- Passes the push of a round coil spring to the rear of a flat fibre-optic ferrule, with the fibres running through the middle.
- Datum: ferrule's rear face at rest, z = 0, cable toward +z.
- Ferrule: face 7.0 x 3.0 mm with a central pocket 3.5 x 1.3; two 0.7 mm holes, 4.6 apart, are free for locating.
- Rubber boot in that pocket: 3.55 x 1.35, stands out to z = 1.5.
- Fibre ribbon: 3.0 x 0.25, gathering to a round bundle further back.
- Spring: 4.1 outside, 0.5 wire, front end at z = 3.2, up to 11 N.
- Housing: cavity 7.2 x 3.2; from z = 2.2 also a round bore of 4.3.
- The whole stack moves back 1.6 mm between two fixed arms, 5.8 apart at z = 1.6 and 5.3 from z = 3.0 on.
- 400,000 a year, -10 to 60 °C.

The piece has to change a round push into a flat one and leave its centre empty. At 11 N strength isn't the problem; thin stiff walls are, so it is moulded in PBT-GF30.

A 5.2 x 3.1 mm plate, 1.0 mm thick, bears on the ferrule beside the pocket and clears the arms. Two 0.5 mm studs sit loosely in the 0.7 mm holes, so they locate the spacer without steering the ferrule.

Two 0.8 mm walls, above and below a 3.7 x 1.5 mm room for the rubber boot, carry the push back to a 4.1 mm round seat. A tapered spigot, 3.0 mm at its foot, centres the spring's 3.1 mm bore. A 0.9 mm slot through seat and spigot passes the ribbon.

A single stepped core, 3.7 mm wide, forms room and slot and draws out between the studs. The slot runs out through the seat's rim, 4.1 mm wide: the mould's outer halves open along the slot's width, close on the core's flanks and form the last 0.2 mm at each side.

The part in CadQuery (millimetres):

```python
"""Spacer. Takes the main spring's push from a round seat with a spigot to the ferrule; two studs locate it in the guide holes.

The ferrule's rear face, z = 0 in the brief, is at z = 7 here.
"""

import cadquery as cq

PLAY = 0.1  # a side, added to the pocket's size for the rubber boot's room; on the diameter at the spigot
MT_END = 7.0
GUIDE_PITCH = 4.6
POCKET_W = 3.5
POCKET_H = 1.3
SPACER_W, SPACER_H, SPACER_T, STUD_D, STUD_L = 5.2, 3.1, 1.0, 0.5, 0.6
SEAT_T, SEAT_SLOT, SPIGOT_L, SPIGOT_TAPER = 0.8, 0.9, 0.8, 15
MAIN_D, MAIN_WIRE = 4.1, 0.5
MAIN_Z = 10.2
ON_Z = (True, True, False)


def spacer_room():
    """Room for the ferrule boot, then a slot for the ribbon."""
    pocket = cq.Workplane("XY", origin=(0, 0, MT_END)).box(
        POCKET_W + 2 * PLAY, POCKET_H + 2 * PLAY, MAIN_Z - SEAT_T - MT_END, centered=ON_Z
    )
    slot = cq.Workplane("XY", origin=(0, 0, MAIN_Z - SEAT_T)).box(
        SPACER_W, SEAT_SLOT, SEAT_T + SPIGOT_L, centered=ON_Z
    )
    return pocket.union(slot)


base = cq.Workplane("XY", origin=(0, 0, MT_END)).box(SPACER_W, SPACER_H, SPACER_T, centered=ON_Z)
column = cq.Workplane("XY", origin=(0, 0, MT_END)).box(
    POCKET_W + 2 * PLAY, SPACER_H, MAIN_Z - SEAT_T - MT_END, centered=ON_Z
)
seat = cq.Workplane("XY", origin=(0, 0, MAIN_Z)).circle(MAIN_D / 2).extrude(-SEAT_T)
spigot = (
    cq.Workplane("XY", origin=(0, 0, MAIN_Z))
    .circle((MAIN_D - PLAY) / 2 - MAIN_WIRE)
    .extrude(SPIGOT_L, taper=SPIGOT_TAPER)
)
studs = (
    cq.Workplane("XY", origin=(0, 0, MT_END))
    .rarray(GUIDE_PITCH, 1, 2, 1)
    .circle(STUD_D / 2)
    .extrude(-STUD_L)
)

result = base.union(column).union(seat).union(spigot).union(studs).cut(spacer_room())
```
